- Encloses a bench's control gear and shuts it off from the cupboard beside it, which holds air equipment (IEC 60204-1).
- Stands in an opening at the bench's rear, 690 wide between two posts and 639 high above the floor. A separate cover closes the frame's rear face.
- Datum: left post's inner face, seen from the front, and the frame's rear face. Floor screws, M6, are 30 and 600 mm to the right and 100 mm forward. The right post has a slot for M6 nuts 20 mm forward.
- Holds a 640 x 460 mm gear plate by M6 at 610 x 420 mm centres, 8.5 mm off the wall. Gear stands 125 mm proud of it; together they weigh about 13 kg.
- Field cables enter from the cupboard through a bought plate, 268 x 66 mm, which needs a 230 x 48 mm opening and M4 threads at 252 x 44 mm.
- Ten a year.

The gear is reached from the rear, so the box is a pan with its back to the cupboard and its open side to the rear cover. One sheet of 1.52 mm steel, laser-cut and folded, makes the back and four walls, with the corners welded shut. At the bends, each wall stops 3.5 mm short of the corner. Over the full depth that would leave 2.9 mm between neighbours, nearly twice the sheet's thickness and too wide for a sound weld. Clear of the bends, each wall is therefore 1.8 mm longer at both ends, which brings the inner edges within 0.3 mm of each other and still lets the walls fold without touching. The bends leave a hole of about 3 mm at each corner of the back, which is plugged with weld.

It is 686 x 636 mm, which leaves 4 mm in width and 3 mm in height to slide it in. Wall, gap, plate and gear need 1.5 + 8.5 + 2.3 + 125 = 137 mm; I make it 150 deep.

The gear plate sits low, so that the cable opening lies above its top edge and cables come straight over it. Pressed-in nuts take the entry plate and an earth lug, and four larger holes take the plate's standoffs.

Two holes in the bottom wall and two in one side wall fix the box to floor and post. They are 7.5 mm for M6, to allow for the frame's tolerance. The box is powder coated, with the earth point masked.

CAD program (CadQuery, mm):

```python
"""Control box. IEC 60204-1: it shuts the control gear off from the cupboard and its air equipment.

The origin is the middle of the back's outer face, 347 to the right of the left post's inner face and 150 forward of
the frame's rear face. Seen from the bench's front, x runs to the left, y up and z to the rear.
"""

import cadquery as cq

SIDES = (-1, 1)
T15 = 1.52
T30 = 3.04
T159 = 15.88
RELIEF = 0.5  # between two bends at a corner
SEAM = 0.2  # from a wall's end to the plane of its neighbour's inner face, so that both fold freely
CLINCH = {4: 5.4, 5: 6.4, 6: 8.7}  # holes for self-clinching nuts
P = 40
DEPTH = 640
CASTOR_H = 150
BASE_Z = CASTOR_H + T159
FLOOR_Z = BASE_Z + P
REAR_POST_X = (750, 1400, 1930)
CROSS_X = (70, 640, 1280, 1780, 2330)
FLOOR_SCREWS = [(x, y, T30) for x in CROSS_X for y in (70, 540)]
COVER_W = REAR_POST_X[0] + P / 2
PANE_HOLE = 7.5
BOX_W = 686
BOX_H = 636
BOX_D = 150
BOX_AT = (REAR_POST_X[0] - (P + BOX_W) / 2, DEPTH - BOX_D, FLOOR_Z + T30 + BOX_H / 2)
BOX_FEET = [p for p in FLOOR_SCREWS if p[0] < COVER_W and p[1] > BOX_AT[1]]
BOX_FOOT_SCREWS = [(BOX_AT[0] - x, y - BOX_AT[1]) for x, y, _ in BOX_FEET]
BOX_SIDE_SCREWS = [(y, BOX_D - P / 2) for y in (-60, 260)]
ENTRY_AT = (175, 215, 0)
ENTRY_CUT = (230, 48)
ENTRY_SCREWS = [(s * 126, t * 22) for s in SIDES for t in SIDES]
ELECTRIC_DOWN = 67
ELECTRIC_SCREWS = [(s * 305, t * 210) for s in SIDES for t in SIDES]
BOX_EARTH_AT = (-80, 60)

ON_BASE = (True, True, False)


def folded(across, deep, t, width):
    """A sheet channel along y with two square bends, with an inside radius of one thickness."""
    outside = cq.Workplane("XY").box(across, width, deep, centered=ON_BASE).edges("|Y and <Z").fillet(2 * t)
    inside = cq.Workplane("XY").box(across - 2 * t, width, deep, centered=ON_BASE).edges("|Y and <Z").fillet(t)
    return outside.cut(inside.translate((0, 0, t)))


def walled(across, along, deep, t):
    """A channel whose two walls run on towards the pan's corners."""
    channel = folded(across, deep, t, along - 4 * t - 2 * RELIEF)
    longer, low = along - 2 * t - 2 * SEAM, 2 * t + RELIEF  # clear of the bends, the walls run on to the weld
    for s in SIDES:
        wall = cq.Workplane("XY").box(t, longer, deep - low, centered=ON_BASE)
        channel = channel.union(wall.translate((s * (across - t) / 2, 0, low)))
    return channel


def pan(w, h, deep, t):
    """A sheet pan on z = 0 with four walls and relieved corners."""
    upright = walled(h, w, deep, t).rotate((0, 0, 0), (0, 0, 1), 90)
    return walled(w, h, deep, t).union(upright)


def box_nuts():
    return [*((x + ENTRY_AT[0], y + ENTRY_AT[1]) for x, y in ENTRY_SCREWS), BOX_EARTH_AT]


def box_standoffs():
    return [(x, y - ELECTRIC_DOWN) for x, y in ELECTRIC_SCREWS]


entry = cq.Workplane("XY").box(*ENTRY_CUT, T15, centered=ON_BASE).edges("|Z").fillet(3).translate(ENTRY_AT)
nut_holes = cq.Workplane("XY").pushPoints(box_nuts()).circle(CLINCH[4] / 2).extrude(T15)
standoff_holes = cq.Workplane("XY").pushPoints(box_standoffs()).circle(CLINCH[6] / 2).extrude(T15)
foot_holes = (
    cq.Workplane("XZ", origin=(0, -BOX_H / 2, 0)).pushPoints(BOX_FOOT_SCREWS).circle(PANE_HOLE / 2).extrude(-T15)
)
side_holes = (
    cq.Workplane("YZ", origin=(-BOX_W / 2, 0, 0)).pushPoints(BOX_SIDE_SCREWS).circle(PANE_HOLE / 2).extrude(T15)
)

result = (
    pan(BOX_W, BOX_H, BOX_D, T15)  # the welds that shut its corners are left out
    .cut(entry)
    .cut(nut_holes)
    .cut(standoff_holes)
    .cut(foot_holes)
    .cut(side_holes)
)
```
